A camera needs a holder in the nose of a small quadcopter. The holder also forms the visible ring round the lens.

Datum: the camera's back face on the lens axis, z forward, mm.

- Camera: head 8 x 8 x 3, barrel 5.6 diameter with its front at z 7.1. The lens's dome reaches z 8.0 and sees 90°. It goes in from behind and must sit without play.
- A flat cable, 5 wide, leaves upward at the camera's back.
- Hull: two upright ribs, 10.7 apart, take the holder between them. Stops face it at z 4. Ahead of them is a round hole of 8.4, and the nose's point is at about z 7.5.
- Foam behind the camera pushes everything forward.
- The holder is lowered between the ribs behind the stops, then slid forward.
- The rotor guards on both sides reach z 20 and meet a flat wall first, but a chair leg or a door's edge can come between them and hit the nose; protect the lens.
- 60,000 a year, no slide in the mould.

Camera heads and moulded ribs both vary by a few hundredths, so I let small crush ribs take up the play instead of asking for tight sizes. The part is moulded in ABS, which also gives a clean visible ring.

The back is a 10.5 mm square, 4 mm deep, so it slides between the hull's ribs and lands on the stops. Four ribs on its sides press into the hull by 0.04 mm each. Inside, eight ribs grip the camera's head by 0.05 mm a side.

An 8.2 mm round front passes through the hull's hole and ends at z 8.4. That is 0.4 mm ahead of the lens, so a chair leg or a door's edge between the guards meets the ring first. The opening widens in steps from 5.0 to 6.6 mm toward the front, to suit the wide view.

A notch 5.6 mm wide in the upper edge lets the flat cable out. The core forms pocket and barrel bore from behind, and the cavity forms the stepped front.

The part in CadQuery (millimetres):

```python
"""Bezel. The stepped ring round the lens; its square back holds the camera. Crush ribs grip the camera inside it and the hull's ribs outside."""

import cadquery as cq

PLAY = 0.2
BEZEL_D = 8.2
BEZEL_Y = -62.6
BEZEL_LIP = 1.3
HOLDER_Y, HOLDER_W, CAMERA_W, CAMERA_T, BARREL_D = (-58.2, -54.2), 10.5, 8, 3, 5.6
CAMERA_GRIP, BEZEL_GRIP, CRUSH_R, CRUSH_SPAN = 0.05, 0.04, 0.4, 5  # crush ribs in and on the bezel: interference a side, radius, base of the spacing, to which 1.6 is added inside and 1 outside


def turned(profile):
    return cq.Workplane("XZ").polyline(profile).close().revolve(360, (0, 0, 0), (0, 1, 0))


length = HOLDER_Y[1] - BEZEL_Y
back = HOLDER_Y[1] - HOLDER_Y[0]

outline = cq.Sketch().rect(HOLDER_W, HOLDER_W).vertices().fillet(0.8)
body = cq.Workplane("XY").placeSketch(outline).extrude(back, taper=0.5)
body = body.union(
    turned([(0, 1), (BEZEL_D / 2, 1), (BEZEL_D / 2 - 0.07, length - 0.3), (BEZEL_D / 2 - 0.35, length), (0, length)])
)

seat = [(0, 0), (BARREL_D / 2 + PLAY, 0), (BARREL_D / 2 + PLAY / 2, length - BEZEL_LIP), (2.5, length - BEZEL_LIP)]
steps = [(2.5, length - 0.7), (2.8, length - 0.4), (3.05, length - 0.4), (3.3, length), (0, length)]
body = body.cut(turned(seat + steps))
body = body.cut(cq.Workplane("XY").rect(CAMERA_W + 0.2, CAMERA_W + 0.2).extrude(CAMERA_T, taper=0.5))

rib = turned([(0, 0.1), (CRUSH_R - 0.25, 0.1), (CRUSH_R, 0.9), (CRUSH_R, CAMERA_T + 0.1), (0, CAMERA_T + 0.1)])
across = 2 * (CAMERA_W / 2 - CAMERA_GRIP + CRUSH_R)
body = body.union(cq.Workplane("XY").rarray(across, CRUSH_SPAN + 1.6, 2, 2).eachpoint(rib))
body = body.union(cq.Workplane("XY").rarray(CRUSH_SPAN + 1.6, across, 2, 2).eachpoint(rib))

rib = turned([(0, 0.1), (CRUSH_R, 0.1), (CRUSH_R, back - 0.4), (CRUSH_R - 0.25, back), (0, back)])
across = HOLDER_W + PLAY + 2 * (BEZEL_GRIP - CRUSH_R)
body = body.union(cq.Workplane("XY").rarray(across, CRUSH_SPAN + 1, 2, 2).eachpoint(rib))

flex_notch = cq.Workplane("XY", origin=(0, 0, -1)).box(5.6, HOLDER_W, 2.2, centered=(True, False, False))
result = body.cut(flex_notch)
```
